Up the middle of a robot's turning base runs a 19 mm cable bundle that twists by half a turn each way, and a fixed tube must keep it out of the grease. Heights count from the sole: the tube is held in the base by a 58 mm bore from 95 to 115.4 mm; a sleeve of 62 mm bore spins round it up to 197 mm; a 6812 bearing (60 mm bore) sits on it from 198 to 208 mm and loads it with up to 750 N; and a lip seal for a 58 mm shaft runs on it from 212 to 220 mm. The turret's floor is at 228 mm. Bearing and seal are already in the turret when the tube enters them blind from below and has to slide; 1,500 tubes are needed a year.

Blind entry decides the outline: the tube must get thinner toward the top. It is 60 mm where the bearing sits, then falls to a 58 mm track for the seal. A slim cone leads into each, so neither the seal's lip nor the bearing meets an edge. The bearing's seat is ground to 59.989 mm and slides. The foot, 58.04 mm, is pressed into the base.

The bore is 52 mm throughout, with chamfered mouths, which gives the 19 mm bundle room to twist. That leaves walls of 3 to 4 mm. With 750 N acting 88 mm above the seat, the tube sees about 10 MPa at its foot and gives about 0.005 mm at the bearing, 0.003 mm in bending and 0.002 mm in shear, so the bearing stays true.

Seamless S355 tube is close to the finished shape, so turning removes little. Only the seats, the cones and the seal's track are ground.

CAD program (build123d, mm):

```python
"""Cable tube."""

import math
from collections import namedtuple
from build123d import *

PRESS = 0.022  # interference of a small ground press fit, twice its tolerance
SEAT = 0.011  # interference of a bearing's tight seat, and play of a ground one that slides
SQUEEZED = 0.8  # what an O-ring keeps of its cord
PITCH = {3: 0.5, 4: 0.7, 5: 0.8, 6: 1, 8: 1.25, 10: 1.5, 12: 1.75, 14: 1, 16: 2, 20: 1.5}
KEYS = {8: (2, 2, 1.2), 11: (4, 4, 2.5), 14: (5, 5, 3), 22: (6, 6, 3.5), 28: (8, 7, 4)}  # DIN 6885 by shaft: width, height, seat depth
Circlip = namedtuple("Circlip", "t groove width lug band gap")
CIRCLIPS = {8: Circlip(0.8, 7.6, 0.9, 3.2, 1.5, 1.8), 20: Circlip(1.2, 19, 1.3, 4, 2.6, 3.6)}  # DIN 471 by shaft
TWIST_UNIT_BODY = 60
O_RINGS = {"swivel case": (207, 2), "shoulder case": (197, 2), "elbow case": (123, 2), "swivel carrier": (116, 2), "shoulder carrier": (132, 2), "elbow carrier": (58, 2),
           "swivel motor": (106, 2), "bend cover": (97, 1.5), "twist unit": (TWIST_UNIT_BODY, 1.5), "bearing sleeve": (25, 1.5)}  # bore, cord
DECK_UNDER, DECK_Z = 95, 117
CABLE_TUBE_D = 60
TUBE_TRACK_D = 58
GEAR_ROOM_Z, TURRET_FLOOR = 212, 228
Bore = namedtuple("Bore", "on d depth cored lead boss above", defaults=(0, 0, 0, 0, 0))  # cored: the hole as cast; lead: chamfer of a fit; boss: what stays standing
Pocket = namedtuple("Pocket", "on outline depth above", defaults=(0, 0))
Threads = namedtuple("Threads", "on at d depth through pitch pointed", defaults=(0, None, False))  # through: depth of a core hole that breaks out
Backface = namedtuple("Backface", "on d boss depth", defaults=(5,))  # the far side of a flange, cut from its rim
Flank = namedtuple("Flank", "on length depth")  # an upright face along the plane's X, cut by the side of a mill; the metal lies toward the piece's -Y
Keyseat = namedtuple("Keyseat", "shaft z length")
Rim = namedtuple("Rim", "on outline depth width", defaults=(15,))  # what the side of a mill takes from around an outline
Groove = namedtuple("Groove", "shaft z")  # for a circlip, from z downward
Round = namedtuple("Round", "outside inside", defaults=((),))  # corners (diameter, z) from the lower end to the upper


def face(way, x=0, y=0, z=0):
    """The plane through a point that looks that way."""
    across, out = {"+X": ((0, 1, 0), (1, 0, 0)), "-X": ((0, -1, 0), (-1, 0, 0)), "+Y": ((-1, 0, 0), (0, 1, 0)),
                   "-Y": ((1, 0, 0), (0, -1, 0)), "+Z": ((1, 0, 0), (0, 0, 1)), "-Z": ((1, 0, 0), (0, 0, -1))}[way]
    return Plane((x, y, z), across, out)


def polar(r, degrees, x=0, y=0):
    return x + r * math.cos(math.radians(degrees)), y + r * math.sin(math.radians(degrees))


def grown(outline, by):
    return [(x, y, r + by) for x, y, r in outline]


def arcs_of(outline):
    """Start, middle, end and radius of each arc of an outline."""
    ways = [math.degrees(math.atan2(b[1] - a[1], b[0] - a[0]) + math.asin((a[2] - b[2]) / math.dist(a[:2], b[:2]))) for a, b in zip(outline, outline[1:] + outline)]
    arcs = []
    for (x, y, r), come, go in zip(outline, ways[-1:] + ways, ways):
        swept = (go - come) % 360 - (360 if r < 0 else 0)
        arcs.append((*(polar(r, come - 90 + swept * k / 2, x, y) for k in range(3)), r))
    return arcs


def sketch(outline, on=Plane.XY):
    if len(outline) == 1:
        x, y, r = outline[0]
        return on * Face(Wire.make_circle(r, Plane((x, y, 0), (*polar(1, -55), 0))))
    arcs, edges = arcs_of(outline), []
    for arc, after in zip(arcs, arcs[1:] + arcs):
        edges += [Edge.make_three_point_arc(*arc[:3]), Edge.make_line(arc[2], after[0])]
    return on * Face(Wire(edges))


def half_section(corners, on=Plane.XY):
    """The sketch of a round body from its corners (diameter, z)."""
    return on * Face(Wire.make_polygon([(d / 2, 0, z) for d, z in corners]))


def spun(corners, on=Plane.XY):
    return Solid.revolve(half_section(corners, on), 360, Axis(on.origin, on.z_dir))


def ring(d, bore, z0, z1, on=Plane.XY):
    return spun([(bore, z0), (d, z0), (d, z1), (bore, z1)], on)


def steps(z, *lands, lead=0.5, bore=False):
    """Corners of a stepped shaft or bore that starts at z; each land is (diameter, the z where it ends). Outer edges get a lead-in."""
    corners, side = [], -1 if bore else 1
    for k, (d, end) in enumerate(lands):
        proud = [n in (-1, len(lands)) or side * (d - lands[n][0]) > 4 * lead for n in (k - 1, k + 1)]
        corners += [(d - 2 * side * lead, z), (d, z + lead)] if proud[0] else [(d, z)]
        corners += [(d, end - lead), (d - 2 * side * lead, end)] if proud[1] else [(d, end)]
        z = end
    return corners


def turned(piece):
    axis = [(0, piece.outside[0][1]), (0, piece.outside[-1][1])]
    return half_section([*piece.outside, *(piece.inside or axis)[::-1]])


def core_hole(cut):
    """Diameter and depth of the hole that is drilled for a thread."""
    pitch = cut.pitch or PITCH[cut.d]
    return cut.d - pitch, cut.through or cut.depth + 3 * pitch


def pilot_hole(cut):
    """Diameter and depth of the hole that is drilled for a reamer."""
    return cut.d - 0.2, cut.depth + 1


def key_pocket(cut):
    w, _, deep = KEYS[cut.shaft]
    return Pocket(face("+X", cut.shaft / 2, 0, cut.z), [(0, side * (cut.length - w) / 2, w / 2) for side in (-1, 1)], deep, 0.2)


def cutters(cut):
    """The solids that a machined feature takes away."""
    if isinstance(cut, Pocket):
        return [Solid.extrude(sketch(cut.outline, cut.on.offset(-cut.depth)), cut.on.z_dir * (cut.depth + cut.above))]
    if isinstance(cut, Flank):
        return [Solid.extrude(Face.make_rect(cut.length, 10, Plane(cut.on.origin + (0, 5, 0))), cut.on.z_dir * -cut.depth)]
    if isinstance(cut, Backface):
        return [ring(cut.d, cut.boss, -cut.depth, 0, cut.on)]
    if isinstance(cut, Rim):
        outer, inner = (cutters(Pocket(cut.on, grown(cut.outline, by), cut.depth, 1))[0] for by in (cut.width, 0))
        return [outer - inner]
    if isinstance(cut, Keyseat):
        return cutters(key_pocket(cut))
    if isinstance(cut, Groove):
        return [ring(cut.shaft + 1, CIRCLIPS[cut.shaft].groove, cut.z - CIRCLIPS[cut.shaft].width, cut.z)]
    if isinstance(cut, Bore):
        wall = [(cut.d, -cut.lead), (cut.d + 2 * cut.lead, 0)] if cut.lead and not cut.boss else [(cut.d, cut.above)]
        boss = [(cut.boss - 2 * cut.lead, 0), (cut.boss, -cut.lead)] if cut.lead and cut.boss else [(cut.boss, cut.above)]
        return [spun([(cut.boss, -cut.depth), (cut.d, -cut.depth), *wall, *boss], cut.on)]
    if isinstance(cut, Threads):
        lands, top = [(cut.d, cut.depth), core_hole(cut)][:1 if cut.through == cut.depth else 2], 0
    else:
        lands, top = [cut.sink] * bool(cut.sink) + [(cut.d, cut.depth)] + [pilot_hole(cut)] * cut.reamed, cut.above
    corners = [(0, top)]
    for d, depth in lands:
        corners += [(d, corners[-1][1]), (d, -depth)]
    tip = corners[-1][1] - 0.3 * corners[-1][0] * (isinstance(cut, Threads) and cut.pointed)
    return [spun([*corners, (0, tip)], cut.on.shift_origin(cut.on.from_local_coords(p))) for p in cut.at]


def machine(cuts):
    """Cuts a piece's named features, in turn."""
    for cut in cuts.values():
        add(cutters(cut), mode=Mode.SUBTRACT)


def ring_room(name):
    """Outside diameter and height of the room in which an O-ring is squeezed between two faces."""
    bore, cord = O_RINGS[name]
    return bore + 2 * cord, SQUEEZED * cord


TUBE_SEAT_D, TUBE_SEAT_Z = CABLE_TUBE_D - 2, DECK_Z - ring_room("swivel carrier")[1]
CABLE_TUBE = Round([*steps(DECK_UNDER, (TUBE_SEAT_D + 2 * PRESS, TUBE_SEAT_Z), (CABLE_TUBE_D - SEAT, GEAR_ROOM_Z), lead=1)[:-2], (CABLE_TUBE_D - SEAT, GEAR_ROOM_Z - 4),
                    (TUBE_TRACK_D, GEAR_ROOM_Z - 0.3), (TUBE_TRACK_D, TURRET_FLOOR - 6), (TUBE_TRACK_D - 2.7, TURRET_FLOOR - 1)],
                   steps(DECK_UNDER, (CABLE_TUBE_D - 8, TURRET_FLOOR - 1), lead=0.8, bore=True))
blank = CABLE_TUBE
cuts = None

with BuildPart() as piece:
    revolve(turned(blank), Axis.Z)
    machine(cuts or {})

result = piece.part
```
